Two of these carry the ABS top lid of a robot vacuum, which opens by hand through 100° and must then stay open, so 120,000 are needed a year. Measured from the pivot axis, with x towards the lid and y up, the lid's underside is at y 2.4 and starts at x 8.3, while a fixed panel ends at x 6.7 with its top edge at y 4.8; the deck below has its underside at y −3 and a slot 18.6 mm wide from x −10 to 13.4, with a 3.25 mm pin seat on each side. A careless 10 N push on the open lid's edge, 197 mm from the axis, is shared by the pair.

The pivot lies under the fixed panel, so a straight arm would strike the panel's edge. That edge's top corner is √(6.7² + 4.8²) = 8.2 mm from the axis. I therefore make a gooseneck whose inner radius is 8.8 mm, and it swings round the corner.

The neck is 4 mm thick and 18 mm wide. The push gives each hinge 5 N × 197 mm = 985 N mm at the neck's foot, or about 21 MPa, which polycarbonate bears well. PC also welds to the ABS lid, which stiffens the 2.4 mm arm that reaches to x 26.

A tail that reaches 18 mm from the axis comes up under the deck at 100° and stops the lid. As that is past upright, the lid stays open by its own weight. The pins are 3 mm across and moulded on. The part is symmetrical about its middle plane, where the mould parts, with 0.6° of draft each way, so one tool serves both sides.

CAD program (build123d, mm):

```python
"""Lid hinge."""

import math
from build123d import *

WALL = 2.8
DRAFT = 1
DECK_Z = 76
DISC_Z = 78.6
HINGE = (-54, 76.2)
HINGE_W = 18
NECK = (8.8, 12.8)
TAIL = 18
LID_OPEN = 100


def lean(height, draft=DRAFT):
    return height * math.tan(math.radians(draft))


def outline(*corners):
    """A sketch through corners (x, y) or (x, y, radius)."""
    face = Face(Wire.make_polygon([c[:2] for c in corners]))
    for x, y, r in (c for c in corners if len(c) > 2 and c[2] > 0):
        face = face.fillet_2d(r, [face.vertices().sort_by_distance((x, y, 0))[0]])
    return face


def rect(x0, x1, y0, y1, r=0):
    return outline((x0, y0, r), (x1, y0, r), (x1, y1, r), (x0, y1, r))


def prism(sketch, z0, z1, draft=0):
    """The sketch extruded from z0 to z1. It narrows on the way by the draft; a negative draft widens it."""
    solid = Solid.extrude(sketch.moved(Pos(Z=z0)), (0, 0, z1 - z0))
    if draft:
        walls = [f for f in solid.faces() if abs(f.normal_at().Z) < 0.5]
        solid = solid.draft(walls, Plane((0, 0, z0), z_dir=(0, 0, z1 - z0)), draft)
    return solid


def revolved(*profile, start=0, arc=360):
    """A profile of (r, z) or (r, z, radius) revolved about z."""
    return Solid.revolve(outline(*profile).moved(Rot(Z=start) * Rot(X=90)), arc, Axis.Z)


def pad(sketch, z0, z1, draft=0, mode=Mode.ADD):
    add(prism(sketch, z0, z1, draft), mode=mode)


def turn(*profile, start=0, arc=360, mode=Mode.ADD):
    add(revolved(*profile, start=start, arc=arc), mode=mode)


inner, outer, half, deck = *NECK, HINGE_W / 2, DECK_Z - WALL - HINGE[1]
with BuildPart() as hinge:  # a gooseneck
    turn((inner, 0), (outer, 0), (outer - lean(half, 0.6), half), (inner + lean(half, 0.6), half), start=-LID_OPEN - 25, arc=LID_OPEN + 27)
    pad(rect(inner - 0.2, 26, 0, DISC_Z - HINGE[1]), 0, half, 0.6)
    with Locations(Rot(Z=-LID_OPEN)):  # the spoke, and the tail that stops the open lid under the deck
        pad(rect(0, outer - 1, -1.8, 1.8), 0, half, 0.6)
        pad(rect(inner - 1.6, TAIL, deck - 3.2, deck), 0, half, 0.6)
    turn((0, 0), (2.1, 0), (2, half), (1.52, half), (1.49, half + 2.7), (1.2, half + 3), (0, half + 3))
    mirror(about=Plane.XY)

result = hinge.part
```
